This hub takes torque from a robot's drive shaft into a two-piece plastic sprocket, with peaks of 30 N m in both directions. Datum: the sprocket's mid-plane on the shaft axis.

The shaft is 19.98 mm in diameter, with a 6 x 6 x 32 mm round-ended key centred on the datum and standing 2.5 mm proud. Ball bearings sit on the shaft on both sides, with their inner faces at ±27.5 mm. Their inner rings are 27 mm across and their seals start just outside that. An end screw clamps bearings and hub together.

The sprocket's halves close on the hub from both sides. They have 32.2 mm bores, flat floors 71 mm across that face each other 5 mm apart, and three 8.8 mm steel bushes on a 48 mm circle that pass through everything. It runs in mud. 1,200 a year.

At 30 N m the key pushes with 3,000 N, which over 26 x 2.5 mm of flank is 46 MPa. Plastic would creep under that, so the hub is C45, turned from bar, with its bore reamed and its keyway broached.

It is 55 mm long and fills the space between the bearings, so it doubles as their spacer. The ends taper from 32 to 27 mm and so press on the inner rings without touching the seals. The wall over the keyway is thin at these noses, but the key ends well short of them.

A central flange, 62 mm across and 5 mm thick, is clamped between the floors of the sprocket's halves. Three 9 mm holes take the bushes, each with 30 / (3 x 0.024) = 417 N, under 10 MPa on the flange. The 32 mm body centres both halves.

CAD program (build123d, mm):

```python
"""Sprocket hub."""

from build123d import *

LEAD_IN = 0.5
BUSH_HOLE = 9
DRIVE_BEARING = (20, 27, 27.6, 42, 12)
SPAN = 79  # over the outer faces of the two bearings
SHAFT_D = 20
KEY_B = 6
KEY_HUB = 2.8
HUB_D, HUB_L, HUB_NOSE_D = 32, SPAN - 2 * DRIVE_BEARING[4], 27
HUB_FLANGE_D, HUB_FLANGE_T, HUB_PCD, HUB_BOLTS = 62, 5, 48, 3


def outline(points, plane=Plane.XZ, radius=0):
    with BuildSketch(plane) as sketch:
        Polygon(*points, align=None)
        if radius:
            fillet(sketch.vertices(), radius)
    return sketch.sketch


def both_ends(half):
    return [*half, *((r, -z) for r, z in reversed(half) if z)]


HUB_HALF = [(SHAFT_D / 2, HUB_L / 2 - LEAD_IN), (SHAFT_D / 2 + LEAD_IN, HUB_L / 2), (HUB_NOSE_D / 2, HUB_L / 2), (HUB_D / 2, (HUB_L - HUB_D + HUB_NOSE_D) / 2),
            (HUB_D / 2, HUB_FLANGE_T / 2), (HUB_FLANGE_D / 2 - LEAD_IN, HUB_FLANGE_T / 2), (HUB_FLANGE_D / 2, HUB_FLANGE_T / 2 - LEAD_IN)]

with BuildPart() as hub:
    revolve(outline(both_ends(HUB_HALF)), Axis.Z)
    Box(SHAFT_D / 2 + KEY_HUB, KEY_B, HUB_L, align=(Align.MIN, Align.CENTER, Align.CENTER), mode=Mode.SUBTRACT)
    with PolarLocations(HUB_PCD / 2, HUB_BOLTS):
        Hole(BUSH_HOLE / 2)

result = hub.part
```
